- Keeps leather shavings from riding round inside a spinning bell knife, so that they drop out below.
- Datum: knife axis and plane of the cutting edge; x into the bell, y back, z up, mm.
- Bell: inside radius 56.5, turning at 1,100 rpm; its front side moves upward. Its floor is at x = 50 when new and at 36 when worn out, with a 4 mm corner radius.
- Fixing face: looks down at z = −24, from x = −44 to −12, in front of y = −49. M6 threads at x = −36 and −21, y = −56.
- Load: a packed clump, taken as 10 N at the free end.
- It must never touch the knife.
- 300 a year.

A thin blade can reach in through the open mouth and lie close to the wall. I laser-cut it flat from 1.5 mm spring steel, so a clump can bend it without leaving it bent. It needs no forming.

The blade lies under the fixing face, on the front of the bell below the axis. There the wall rises, and shavings strike the blade from below and fall. Its long edge is at y = −49.5. With the lower face at z = −25.5 that is a radius of 55.7, 0.8 mm from the wall. It ends at x = 34, 2 mm before the floor of a worn-out knife.

The arm is 15.5 mm wide and reaches 46 mm beyond its support. At 10 N it bends about 0.4 mm upward, which takes it away from the wall, at 80 MPa. The root is wider, for two 6.6 mm holes. Corners have 2 mm radii.

The holes alone do not keep the blade off the knife. They leave 0.3 mm of play each way on screws 15 mm apart, so the tip can swing 0.3 + 53 × 0.6 / 15 = 2.4 mm toward the wall, three times the gap. Closer holes would not cure this: with only 0.1 mm of play each way the tip still swings 0.1 + 53 × 0.2 / 15 = 0.8 mm, the whole gap. So I keep the 6.6 mm holes and use their play to set the blade. The blade reaches into the bell, so it has to come out whenever the knife is changed. At assembly and after every change of knife it must be set with a 0.8 mm feeler against the wall, at the tip and at the mouth, while both screws are tightened; then the knife is turned round by hand before it runs under power. Whoever changes the knife needs these steps, so they belong in the machine's instructions.

CAD program (FreeCAD, mm):

```python
"""Scraper. x = 0 is 4 mm outside the plane of the cutting edge, so x here is the brief's x + 4. z = 0 is the lower face, at the brief's z = -25.5."""

import FreeCAD as App
import Part
from FreeCAD import Vector

SCRAPER_T = 1.5
SCRAPER_SCREWS = [(-32, -56), (-17, -56)]
SCRAPER = [(-39, -63), (-8, -63), (0, -49.5), (38, -49.5), (38, -34), (-20, -34), (-39, -49)]  # it ends short of the back of a worn-out knife

outline = Part.makePolygon([Vector(x, y, 0) for x, y in SCRAPER + SCRAPER[:1]])
plate = Part.Face(outline).extrude(Vector(0, 0, SCRAPER_T))
corners = [e for e in plate.Edges if e.BoundBox.ZLength > SCRAPER_T / 2]
result = plate.makeFillet(2, corners)
for x, y in SCRAPER_SCREWS:
    # with play, to set the long edge 0.8 mm off the knife's wall by feeler
    result = result.cut(Part.makeCylinder(3.3, SCRAPER_T + 2, Vector(x, y, -1)))

Part.show(result)
```
